A furnace stand and a feeder table stand on one base, and both must be set to height. Each has four hollow legs that slide over fixed uprights. This part is the upright, the same for both. Heights count from the top of the base rail, to which it is welded.

| Neighbour | Size |
|---|---|
| Leg, inside | 31 mm square, corner radius 2 mm |
| Leg's lower end | 155 mm (stand), 350 mm (table) |
| Clamp bolt in the leg, M16, pressing on one face | 207 mm (stand), 402 mm (table) |
| Underside of the stand's top frame | 590 mm |

- Height setting: at least 40 mm down for the stand and 100 mm up for the table.
- Load: 250 N down on each leg, and 500 N level on the table at 990 mm, shared by four.
- Needed: 8 a year. Indoors, painted.

One length has to serve two heights. At 540 mm the upright ends 50 mm below the stand's top frame, so the stand can come down by that much. On the table it reaches 138 mm above the clamp bolt, so the table can rise by 100 mm and the bolt still presses on full section.

The section is S235 square tube, 30 × 30 × 2 mm. It leaves 1 mm of play in the 31 mm leg, and its outer corner radius of 4 mm clears the leg's 2 mm one. Over the table's 190 mm of overlap that play is a lean of 0.3°, which the clamp bolt takes up.

The downward load is trivial: 250 N on 214 mm² is about 1 MPa. The level push governs. Taken as a plain cantilever, 125 N × 990 mm / 1815 mm³ = 68 MPa at the weld, well under yield.

Both ends are sawn square, and there are no holes.

The model, in build123d:

```python
"""Stub. It lies along x: its foot, on the base rail, is at x = 0, and +x is up."""

import math
from build123d import *

STUB = 30
LIGHT_WALL = 2
STUB_L = 540
CUT = Mode.SUBTRACT
PX = (1, 0, 0)
PY = (0, 1, 0)
PZ = (0, 0, 1)


def at(x=0, y=0, z=0, up=PZ, along=None):
    """A place whose own z points along up and whose own x along along."""
    return Location(Plane((x, y, z), x_dir=along or (PY if up[0] else PX), z_dir=up))


def outline(points):
    """A closed sketch; a third number rounds that corner."""
    with BuildSketch() as shape:
        with BuildLine():
            Polyline([p[:2] for p in points], close=True)
        make_face()
        for x, y, r in [p for p in points if len(p) == 3]:
            fillet(shape.vertices().sort_by_distance((x, y, 0))[0], r)
    return shape.sketch


w = STUB
wall = LIGHT_WALL
length = STUB_L
mitres = (0, 0)
h = None
across = ()
down = ()

h = h or w
start, end = (math.tan(math.radians(m)) * w for m in mitres)
with BuildPart() as piece:
    with BuildSketch(Plane.YZ.offset(-w)):
        RectangleRounded(w, h, 2 * wall)
        RectangleRounded(w - 2 * wall, h - 2 * wall, wall, mode=CUT)
    extrude(amount=length + 2 * w)
    extrude(outline([(-start, -w), (length - end, -w), (length + end, w), (start, w)]), h, both=True, mode=Mode.INTERSECT)
    for way, holes in ((PY, across), (PZ, down)):
        for d, x in holes:
            with Locations(at(x, up=way)):
                Cylinder(d / 2, 2 * w, mode=CUT)

result = piece.part
```
